A valve drive stops at twelve positions, 30° apart, and must know each of them and which one is home. A disc on its coupling tells two light barriers.

From the axis, in mm:
- The coupling centres the disc on a nose 22 across and 1 high. M3 screws on R14, at 60°, 170° and 300° from the home mark.
- Home barrier: beam at R20.3, its slit reaching from R19.3 to R21.3. Its body begins at R25.9.
- Port barrier: 30° further round, beam at R23.4, slit from R22.6 to R24.3.
- Both have a gap 5 wide for the disc.
- The disc also keeps a sliding tongue, 30 across its ends, in the coupling. A ring of 21 on the tongue passes through the disc's middle and moves 0.4 sideways.
- 120 rpm; greasy surroundings; 150 a year.

One disc can carry both signals if the notches differ in depth. Twelve notches, 1 mm wide, reach in to R22: the port barrier sees them all, and the home barrier, which looks below R21.3, sees none. One notch goes on to R19 and opens the home beam too. As the barriers stand one step apart, both are open at home.

The outside is 50 mm, which clears the home barrier's body by 0.9 mm. The middle hole is 22.2 mm: close on the nose, still 0.2 mm clear of the ring at full sideways travel, and small enough to cover the tongue's ends.

Stainless 304 sheet, 0.46 mm thick, blocks light, stays flat and leaves ample room in the gap. It is laser-cut, as a stamping tool wouldn't pay for 150 a year, and tumbled to take off burrs. The uneven screw holes let it go on one way only.

The part in FreeCAD (millimetres):

```python
"""Code disc. A notch for each port; one of them reaches in to the home track."""

import math
import FreeCAD as App
import Part
from FreeCAD import Vector

PORTS = 12
NOSE_D = 22
DISC_D, DISC_T, NOTCH_W, NOTCH_R, HOME_NOTCH_R = 50, 0.46, 1, 22, 19
DISC_SCREW_R = 14
DISC_SCREW_ANGLES = (60, 170, 300)
BOARD_HOLE = 3.2


def polar(radius, angles):
    return [Vector(radius * math.cos(math.radians(a)), radius * math.sin(math.radians(a)), 0) for a in angles]


disc = Part.makeCylinder(DISC_D / 2, DISC_T)

cuts = [Part.makeCylinder(NOSE_D / 2 + 0.1, DISC_T)]
for p in polar(DISC_SCREW_R, DISC_SCREW_ANGLES):
    cuts.append(Part.makeCylinder(BOARD_HOLE / 2, DISC_T, p))
for i in range(PORTS):
    r = HOME_NOTCH_R if i == 0 else NOTCH_R
    notch = Part.makeBox(DISC_D / 2, NOTCH_W, DISC_T, Vector(r, -NOTCH_W / 2, 0))
    cuts.append(notch.rotated(Vector(0, 0, 0), Vector(0, 0, 1), i * 360 / PORTS))

result = disc.cut(cuts).removeSplitter()
Part.show(result)
```
